The elbow of a hand-guided arm needs a brake track that turns with the outer arm and also carries the stops.

Datum: the elbow's axis, the arm's top face as z = 0, the arm pointing to 0 degrees. A hub of 130 mm stands 10 mm above that face. The arm, 80 mm wide, starts 75 mm from the axis. Hub and arm are both steel and can be welded to. A fixed flange of 128 mm hangs 12 mm above the datum.

The brake presses a 30 mm lining down with 3,000 N at radius 155 mm and must hold 255 N m anywhere in the swing of 150 degrees each way. Its block is 70 mm wide. Two 22 mm pegs with 40 mm polyurethane sleeves must meet the block's sides at the ends of the swing, at the same radius. Sixty a year, indoors.

The track is a flat ring of 10 mm S355, cut by laser in one go, pegs' holes included. At 10 mm it ends flush with the hub and stays 2 mm under the fixed flange.

The worst place for the brake is away from the arm, where only the hub supports the ring. There 3,000 N acts 90 mm from the hub: 270,000/(130 x 10²/6) = 125 MPa. The outside is 350 mm, 5 mm beyond the lining. The bore is 130.4 mm, so the ring drops over the hub for welding.

A sleeve touches the block when its peg is asin(55/155) = 20.8 degrees from the block's middle. So the peg holes lie at 170.8 degrees on both sides. They are 22.4 mm wide, and the two sleeves clear each other by almost 10 mm.

The model, in build123d:

```python
"""Elbow disc."""

import math
from build123d import *

ELBOW_RANGE = 150
HEAD_HALF = 90
PILOT_PLAY = 0.4
ELBOW_HUB_D = 130
DISC_T = 10
ELBOW_DISC_D = 350
EAR_REACH = 65
BLOCK_W = 70
ELBOW_BRAKE_R = EAR_REACH + HEAD_HALF
PEG_D = 22
PEG_SLEEVE_D = 40
LOW = (Align.CENTER, Align.CENTER, Align.MIN)


def polar(r, angle):
    return r * math.cos(math.radians(angle)), r * math.sin(math.radians(angle))


def peg_angle(r, sleeve=PEG_SLEEVE_D):
    """How far from the middle of a brake block a stop peg at radius r meets its side."""
    return math.degrees(math.asin((BLOCK_W + sleeve) / 2 / r))


ELBOW_PEGS = [polar(ELBOW_BRAKE_R, s * (ELBOW_RANGE + peg_angle(ELBOW_BRAKE_R))) for s in (1, -1)]

with BuildPart() as disc:
    Cylinder(ELBOW_DISC_D / 2, DISC_T, align=LOW)
    Hole((ELBOW_HUB_D + PILOT_PLAY) / 2)
    with Locations(*ELBOW_PEGS):
        Hole((PEG_D + PILOT_PLAY) / 2)

result = disc.part
```
